- Top shelf of an equipment rack lowered into a buoy's well through a 490 mm opening. Datum: centre of the shelf.
- Four M10 rods at (±175, ±118) clamp it between spacer tubes 16 mm across.
- Units, all on M4 screws from above: electronics box, about 1.5 kg, screws at (±143, ±50); satellite modem, (−188, ±58); compass, (188, ±38).
- The compass must not be disturbed by magnetic material.
- Four rails, 20 mm wide, stand on the axes with faces 219 to 225 mm from the centre. The shelf must not touch them.
- Cables up to 6 mm pass from below near (−32, ±190) and (90, ±190).
- Damp air; rocks constantly.
- 25 a year.

A compass sits on this shelf, so steel sheet is out. I use 4 mm 5052 aluminium, anodised, and keep it a flat disc, because the units weigh only about 2 kg and the four rods hold it near its edge. The laser cuts everything in one pass.

The disc is 480 mm across and passes the opening with 5 mm all round. At each rail a notch 30 mm wide goes in to a radius of 215 mm. That leaves 5 mm beside the rail and at least 4 mm in front of it.

Eight 5.4 mm holes take M4 clinch nuts of 316 stainless steel, pressed in from below, so the units can be fixed and removed from above with one key. The usual plated steel nuts are magnetic, and two would sit 38 mm from the middle of the compass. Four 11 mm holes fit the rods. Four 36 mm holes let the cables through. On a bare edge of 4 mm sheet the constant rocking would chafe a cable through, so I line each hole with an open EPDM rubber grommet for 4 mm sheet, fitted before the cables go in. Its bore of about 30 mm still leaves the 6 mm cables room for their bends.

The part in build123d (millimetres):

```python
"""Logger deck."""

import math
from build123d import *

WELD_PLAY = 0.2
CAN_R = 263
CAN_WALL = 8
GUIDE_WIDTH, GUIDE_DEPTH, GUIDE_PLAY = 20, 30, 6  # of the rails; a rail's face may stand nearer the centre by this play
SHOE_NOTCH = 30
SHOE_BACK = 4
RACK_X = 175
RACK_Y = 118
RACK_T = 4
RACK_R = 240
DECK_WAY_D = 36  # each takes an open rubber grommet with a bore of about 30
LOGGER_WAYS = [(x, y) for x in (-32, 90) for y in (-190, 190)]
EAR = 16
UNITS = {"Wave sensor": (110, 110, 70), "Charge regulator": (130, 55, 34), "Satellite modem": (100, 58, 28), "Compass": (60, 40, 24)}
LOGGER_UNITS = [("Satellite modem", -188, 0, 90), ("Compass", 188, 0, 90)]
BOX_EARS = [(x, y) for x in (-143, 143) for y in (-50, 50)]
CLEAR = {3: 3.4, 4: 4.5, 5: 5.5, 6: 6.6, 8: 9, 10: 11}  # ISO 273 medium
CLINCH = {4: (5.4, 7.9, 2), 6: (8.7, 11, 4)}  # shank, body, height
GUIDE_R = math.sqrt((CAN_R - CAN_WALL) ** 2 - (GUIDE_WIDTH / 2) ** 2) - GUIDE_DEPTH - WELD_PLAY / 2
GUIDE_ROOT = round(GUIDE_R - GUIDE_PLAY)
UP = (Align.CENTER, Align.CENTER, Align.MIN)
CUT = Mode.SUBTRACT
HALVES = [Rot(0, 0, angle) for angle in (0, 180)]


def circle_of(radius, count, start=0):
    return [Rot(0, 0, start + 360 * k / count) * Pos(radius, 0, 0) for k in range(count)]


def corners_of(length, width):
    return [Pos(x * length / 2, y * width / 2, 0) for x in (-1, 1) for y in (-1, 1)]


def ears_of(units):
    return [Pos(x, y, 0) * Rot(0, 0, angle) * side * Pos((UNITS[name][0] + EAR) / 2, 0, 0) for name, x, y, angle in units for side in HALVES]


LOGGER_DECK_HOLES = ears_of(LOGGER_UNITS) + [Pos(x, y, 0) for x, y in BOX_EARS]


def through(places, d):
    with Locations(*places):
        Hole(d / 2)


def guide_notches(width=SHOE_NOTCH, root=GUIDE_ROOT - SHOE_BACK):
    with Locations(*circle_of(root, 4)):
        Box(RACK_R, width, 4 * RACK_T, align=(Align.MIN, Align.CENTER, Align.CENTER), mode=CUT)


nuts = LOGGER_DECK_HOLES
ways = LOGGER_WAYS

with BuildPart() as deck:
    Cylinder(RACK_R, RACK_T, align=UP)
    guide_notches()
    through(corners_of(2 * RACK_X, 2 * RACK_Y), CLEAR[10])
    through(nuts, CLINCH[4][0])
    through(ways, DECK_WAY_D)

result = deck.part
```
